Three high-voltage fuses stand upright, side by side, in the oil of a 10 kV transformer. They need a common insulating support on the tank's rear wall.

Datum: the middle fuse's centre; x to the right, z up, in mm.

- Fuses: 3.1 kg each, 85 in diameter, at x = −130, 0 and 130.
- Clips: each fuse has one above and one below. Every clip takes two M8 bolts, at z = ±162.5 and ±204.5, and its live metal ends at z = ±217.5.
- Tank: three earthed bosses, 32 in diameter and tapped M12, stand 35 off the wall at (−170, 350), (170, 350) and (−10, −270). They are welded on, so allow some error in place. The bolts' flanges are 26.6 across.
- Live metal keeps at least 20 from anything earthed. The unit is tested at 75 kV impulse.
- Hot mineral oil, for life.

300 a year.

The board carries live clips and bolts to earthed bosses, so it must insulate through and along its surface. Glass-epoxy laminate does so, keeps its shape in hot oil, and holds bolts tight without creeping as a soft plastic would.

It measures 400 × 680 mm and is 10 mm thick. The size follows from the bosses: 30 mm of board remains beyond their centres at the top, the bottom and the sides, and so 14 mm beyond their rims. Three supports always sit flat, even when the welded bosses differ a little in height. Their 13.5 mm holes leave 0.75 mm all round for errors in place.

Twelve 9 mm holes take the clips' M8 bolts. On the board's face, the tightest spot is at the bottom, where the middle clip ends at z = −217.5 and the earthed bolt's flange starts at −270 + 13.3 = −256.7. That leaves 39 mm, well over the 20 required.

Everything is cut straight through a flat sheet, so a router makes outline and holes in one clamping. At 300 a year no special tool would pay.

The part in build123d (millimetres):

```python
"""Fuse board, drawn lying flat: y is the brief's z. The origin lies on the clips' face, straight behind the middle fuse's centre."""

from build123d import *

TANK_LEFT = 260
TANK_L = 1550
TANK_X = TANK_LEFT + TANK_L / 2
FIN_PITCH = 40
PORT_PITCH = 6 * FIN_PITCH
HV_X = 565
FUSE_X = [HV_X + k * 130 for k in (-1, 0, 1)]
BOARD_BOSSES = [(HV_X - 170, 1300), (HV_X + 170, 1300), (TANK_X - 2 * PORT_PITCH, 680)]
BOARD_T = 10
BACKUP_Z = 950
BACKUP_BODY = 292
CAP_L = 33
CLIP_TAIL = 42
CLIP_OFFSET = (BACKUP_BODY + CAP_L) / 2
CUT = Mode.SUBTRACT
MIDDLE = ((0, 0),)


def shifted(points, u, v):
    return [(a - u, b - v) for a, b in points]


def oblong(w, h, r=0, at=MIDDLE):
    with BuildSketch() as sketch:
        with Locations(*at):
            RectangleRounded(w, h, r) if r else Rectangle(w, h)
    return sketch.sketch


def circles(d, at=MIDDLE):
    with BuildSketch() as sketch:
        with Locations(*at):
            Circle(d / 2)
    return sketch.sketch


def prism(sketch, start, end, along="Z", mode=Mode.ADD):
    """Extrudes a sketch between two places on an axis."""
    plane, sign = {"X": (Plane.YZ, 1), "Y": (Plane.XZ, -1), "Z": (Plane.XY, 1)}[along]
    extrude(plane.offset(sign * min(start, end)) * sketch, amount=abs(end - start), dir=plane.z_dir * sign, mode=mode)


def drill(d, start, end, at=MIDDLE, along="Z"):
    prism(circles(d, at), start, end, along, CUT)


CLIP_BOLTS = [(x, BACKUP_Z + s * (CLIP_OFFSET + tail)) for tail in (0, CLIP_TAIL) for x in FUSE_X for s in (-1, 1)]

low, high = BOARD_BOSSES[2][1] - 30 - BACKUP_Z, BOARD_BOSSES[0][1] + 30 - BACKUP_Z
with BuildPart() as board:
    prism(oblong(400, high - low, 15, [(0, (low + high) / 2)]), -BOARD_T, 0)
    drill(13.5, -BOARD_T, 0, shifted(BOARD_BOSSES, HV_X, BACKUP_Z))
    drill(9, -BOARD_T, 0, shifted(CLIP_BOLTS, HV_X, BACKUP_Z))

result = board.part
```
